- Covers a small box of vacuum valves and a circuit board on a moving gripper.
- Datum: centre of the box's rim. The box is 165 × 72 mm outside with 4 mm walls. Along one long side its corners are cut off by 7 mm; the other two have 3 mm radii.
- Four posts in the box, at ±70.5 and ±27 mm, have 3.8 mm pilot holes 16 mm deep.
- A 2 mm foam gasket lies on the rim and is squeezed to 1.4 mm.
- Wires loop above the rim; leave them 20 mm.
- Rain, dust, quick swings and knocks against racking; every gram counts.
- 20 a year.

The wires need depth, so the lid is a shallow tray turned upside down. PA12 sintered from powder is light and tough, and a mould would not pay for twenty a year.

It repeats the box's outline, cut corners included, so the joint is flush and has no ledge to catch. Walls and top are 4 mm. At 30 mm high it leaves 26 mm inside.

Four 15 mm columns run the full height at the screws. Each is bored 10.5 mm from above down to 6 mm over the lid's lower edge, so the heads sit deep and press close to the gasket. Thread-forming 4.8 × 19 screws then pass 6 mm of lid and 1.4 mm of gasket and bite 11.6 mm into the posts. Long screws through the whole height would squeeze the columns for no gain.

The model, in CadQuery:

```python
"""Valve lid, about the middle of its own lower edge, which lies 1.4 mm above the box's rim."""

import cadquery as cq

VALVE_BOX = (165, 72, 72)
VALVE_LID = 30
CLEAR = {3: 3.4, 4: 4.5, 5: 5.5, 6: 6.6, 8: 9, 10: 11, 12: 13.5, 16: 17.5, 20: 22}


def corners(x, y, at=(0, 0)):
    return [(at[0] + sx * x, at[1] + sy * y) for sx in (1, -1) for sy in (1, -1)]


LID_BOLTS, VALVE_WALL = corners(VALVE_BOX[0] / 2 - 12, VALVE_BOX[1] / 2 - 9), 4


def valve_block(height, inset=0):
    a, b = VALVE_BOX[0] / 2 - inset, VALVE_BOX[1] / 2 - inset
    return (
        cq.Workplane("XY")
        .polyline([(-a, b), (-a, 7 - b), (7 - a, -b), (a - 7, -b), (a, 7 - b), (a, b)])
        .close()
        .extrude(height)
        .edges("|Z and >Y")
        .fillet(3)
    )


bosses = cq.Workplane("XY").pushPoints(LID_BOLTS).circle(15 / 2).extrude(VALVE_LID)

lid = (
    valve_block(VALVE_LID)
    .cut(valve_block(VALVE_LID - VALVE_WALL, VALVE_WALL))
    .union(bosses)
    .faces(">Z")
    .workplane(origin=(0, 0, VALVE_LID))
    .pushPoints(LID_BOLTS)
    .cboreHole(CLEAR[5], 10.5, VALVE_LID - 6)
)

result = lid
```
